- This block slides along a guide rod and carries a clamp that pulls on sausage or ham casing.
- Datum: left face x = 0, underside z = 0, pull axis y = 0 at z = 15.
- Guide rod along x at y = 42, z = 15, in two bushes of 24.09 mm outside and 30 mm length. Each has a 24.7 mm snap bead 2.2 to 4.3 mm from its outer end. Bush centres 65 mm apart.
- Pull coupling: its keeper takes M6 screws in the left face at y = ±22.5, z = 15.
- Clamp parts stand on a plane at z = 30, centred on x = 63. Fixed jaw: 6 mm dowel at y = -10.5, M6 screws from below 12 mm either side. Guide blocks: M5 at x = 35.5 and 90.5, y = 25.
- Cylinder foot: butts at y = 75, M8 at x = 41 and 85, z = 19.
- Anti-tip post: M8 stud from below at x = 22.5, y = -27.5.
- Loads at z = 63: 800 N along x; 1,520 N forcing jaw and foot apart.
- Washed daily; 150 a year.

One plate, 95 x 120 x 30 mm, joins the pull, the guide and the clamp. It is milled from 6061-T6 and hard anodised, which keeps the moving mass low.

Both bush seats are one 24 mm bore reamed straight through, so they line up without a second setting. Bushes set flush with the ends of a 95 mm block have their centres 65 mm apart. A 24.8 mm groove near each end takes the snap bead.

The bore leaves 3 mm of metal above and below it, and that is the weakest section. The clamp bends it with 1,520 N x 48 mm = 73 Nm. Across 27 mm between the two walls this is 2,700 N on 285 mm², or 9.5 MPa, and about 12 MPa with the direct pull.

The fixed jaw's screws enter from below through counterbores, so its working side stays clear. The front edge slants back toward the right.

The model, in FreeCAD:

```python
"""Carriage."""

import FreeCAD as App
import Part
from FreeCAD import Vector

PITCH = {4: 0.7, 5: 0.8, 6: 1, 8: 1.25, 10: 1.5, 12: 1.75}
CLEAR = {4: 4.5, 5: 5.5, 6: 6.6, 8: 9, 10: 11, 12: 13.5}
COUNTERBORE = {4: 8, 5: 10, 6: 11, 8: 15}
LEAD = 0.5  # lead-in chamfer
GUIDE_Y = 42
BUSH_SEAT = 24
BEAD_GROOVE_D = 24.8
BEAD_AT = 2
BEAD_W = 2.5
CAR_W = 95
CAR_T = 30
CAR_FRONT = -45
CAR_BACK = 75
CAR_NOSE_W, CAR_BEVEL = 10, 30
POST_AT = (22.5, -27.5)
KEEPER_SCREW_Y = 22.5
CLAMP_X = 63
CLAMP_W = 64
FOOT_T = 22
FOOT_SCREW_X = 22
M6_SINK = 7
BLOCK_W = 9
BLOCK_SCREW_Y = 25
BLOCK_X = (CLAMP_W - BLOCK_W) / 2
FIXED_T = 15
FIXED_FACE = -3
FIXED_SCREW_X = 12
FIXED_Y, JAW_DOWEL_IN = FIXED_FACE - FIXED_T / 2, 10
RIGHT = Vector(1, 0, 0)
LEFT = Vector(-1, 0, 0)
BACK = Vector(0, 1, 0)
UP = Vector(0, 0, 1)
DOWN = Vector(0, 0, -1)


def outline(points):
    """A face through corners (x, y)."""
    corners = [Vector(x, y, 0) for x, y in points]
    return Part.Face(Part.makePolygon(corners + corners[:1]))


def hole(d, depth, place, way):
    """A cylinder sunk from place into the face that looks along way."""
    return Part.makeCylinder(d / 2, depth, place, -way)


def tapped(size, depth, place, way):
    return [
        hole(size, depth, place, way),
        hole(size - PITCH[size], depth + 3 * PITCH[size], place, way),
    ]


def counterbored(size, depth, through, place, way):
    return [
        hole(CLEAR[size], through, place, way),
        hole(COUNTERBORE[size], depth, place, way),
    ]


def lead_in(d, place, way):
    return Part.makeCone(d / 2 + LEAD, d / 2, LEAD, place, -way)


def dowel_seat(d, depth, place, way, pilot=2):
    """A blind reamed hole; the dowel stops where the reamer ends."""
    return [
        hole(d, depth, place, way),
        lead_in(d, place, way),
        hole(d - 0.2, depth + pilot, place, way),
    ]


carriage = outline([
    (0, CAR_FRONT),
    (CAR_NOSE_W, CAR_FRONT),
    (CAR_W, CAR_FRONT + CAR_BEVEL),
    (CAR_W, CAR_BACK),
    (0, CAR_BACK),
]).extrude(Vector(0, 0, CAR_T))

cuts = [hole(BUSH_SEAT, CAR_W, Vector(0, GUIDE_Y, CAR_T / 2), LEFT)]
for x, way in ((0, LEFT), (CAR_W, RIGHT)):
    place = Vector(x, GUIDE_Y, CAR_T / 2)
    cuts.append(lead_in(BUSH_SEAT, place, way))
    cuts.append(hole(BEAD_GROOVE_D, BEAD_W, place - way * BEAD_AT, way))
for y in (-KEEPER_SCREW_Y, KEEPER_SCREW_Y):
    cuts += tapped(6, 12.5, Vector(0, y, CAR_T / 2), LEFT)
for x in (-FOOT_SCREW_X, FOOT_SCREW_X):
    cuts += tapped(8, 13, Vector(CLAMP_X + x, CAR_BACK, CAR_T - FOOT_T / 2), BACK)
for x in (-BLOCK_X, BLOCK_X):
    cuts += tapped(5, 11.5, Vector(CLAMP_X + x, BLOCK_SCREW_Y, CAR_T), UP)
for x in (-FIXED_SCREW_X, FIXED_SCREW_X):
    cuts += counterbored(6, M6_SINK, CAR_T, Vector(CLAMP_X + x, FIXED_Y, 0), DOWN)
cuts += dowel_seat(6, JAW_DOWEL_IN, Vector(CLAMP_X, FIXED_Y, CAR_T), UP)  # dowel of the fixed jaw
cuts += tapped(8, 14, Vector(*POST_AT, 0), DOWN)

result = carriage.cut(cuts).removeSplitter()
Part.show(result)
```
